Two batteries stand side by side in a rover's body, let through an opening in the electronics tray. One part must hold both down and come off with a hex key. Heights are from the tray's top; the origin is midway between the packs.

- Packs: 166 mm long in x, 64 mm wide, 8 mm apart in y, tops at 30 mm, 2.3 kg together.
- A foam layer, 4 mm thick and squeezed to 3 mm, goes between packs and this part.
- The frame round the packs reaches x ±86.5 and 1 mm height.
- The tray has M3 threads at x ±106, y ±18, and cut-outs beyond x ±118.
- In a jolt the packs push up with 68 N.
- One is needed.

A hat section does the job in one piece: a flat top over the packs, two legs and two feet. I cut it from 2 mm 5052-H32, which takes tight bends without cracking, and bend it four times with a 2.5 mm inside radius.

The underside of the top is at 33 mm, so the foam fills the gap to the packs. At 56 mm wide it covers 24 mm of each pack, so one strap holds both. The legs are 178 mm apart inside and clear the frame by 2.5 mm. The feet end at x ±114, on solid tray.

Taking the whole 68 N at mid-span, the top sees 68 × 178/4 = 3.0 N·m on 37 mm³, or 81 MPa; this alloy yields at about 190. The screw holes are 3.8 mm for M3, which takes up the spread of four bends.

The part in FreeCAD (millimetres):

```python
"""Pack strap. A hat section that holds both packs down"""

import FreeCAD as App
import Part
from FreeCAD import Vector

SHEET = 3
FLOOR_T = 2


def grid(xs, ys):
    return [(x, y) for x in xs for y in ys]


def both(v):
    return -v, v


BELLY = 185
PROFILE = 20
LOW_Z = BELLY + FLOOR_T + PROFILE / 2
TRAY_Z = LOW_Z + PROFILE / 2
PACK = (166, 64, 50)
STRAP_W, STRAP_T, STRAP_X, STRAP_PAD, STRAP_SCREWS = 56, 2, 90, 3, grid(both(106), both(18))
PACK_Z = BELLY + FLOOR_T + STRAP_PAD


def holes(shape, z, points, d, depth):
    """Flat-bottomed holes into a face at height z"""
    return shape.cut([Part.makeCylinder(d / 2, depth, Vector(x, y, z - depth)) for x, y in points])


def fillet_bends(shape, corners, radius):
    """Round the edges across the strap at these (x, z) corners, on both sides"""
    centres = [Vector(side * x, 0, z) for x, z in corners for side in (-1, 1)]
    edges = [e for e in shape.Edges if any(e.CenterOfMass.distanceToPoint(c) < 0.01 for c in centres)]
    return shape.makeFillet(radius, edges)


STRAP_H, STRAP_FOOT, STRAP_BEND, STRAP_HOLE = PACK_Z + PACK[2] + STRAP_PAD - TRAY_Z - SHEET, 114, 2.5, 3.8

t = STRAP_T
x_in, x_out = STRAP_X - t / 2, STRAP_X + t / 2
upper = [(STRAP_FOOT, t), (x_out, t), (x_out, STRAP_H + t)]
lower = [(STRAP_FOOT, 0), (x_in, 0), (x_in, STRAP_H)]
outline = (
    upper
    + [(-x, z) for x, z in reversed(upper)]
    + [(-x, z) for x, z in lower]
    + list(reversed(lower))
)
points = [Vector(x, -STRAP_W / 2, z) for x, z in outline]
profile = Part.Face(Part.makePolygon(points + points[:1]))
strap = profile.extrude(Vector(0, STRAP_W, 0))

# inside of the bends, then outside
strap = fillet_bends(strap, [(x_out, t), (x_in, STRAP_H)], STRAP_BEND)
strap = fillet_bends(strap, [(x_in, 0), (x_out, STRAP_H + t)], STRAP_BEND + t)

strap = holes(strap, t, STRAP_SCREWS, STRAP_HOLE, t)

result = strap
Part.show(result)
```
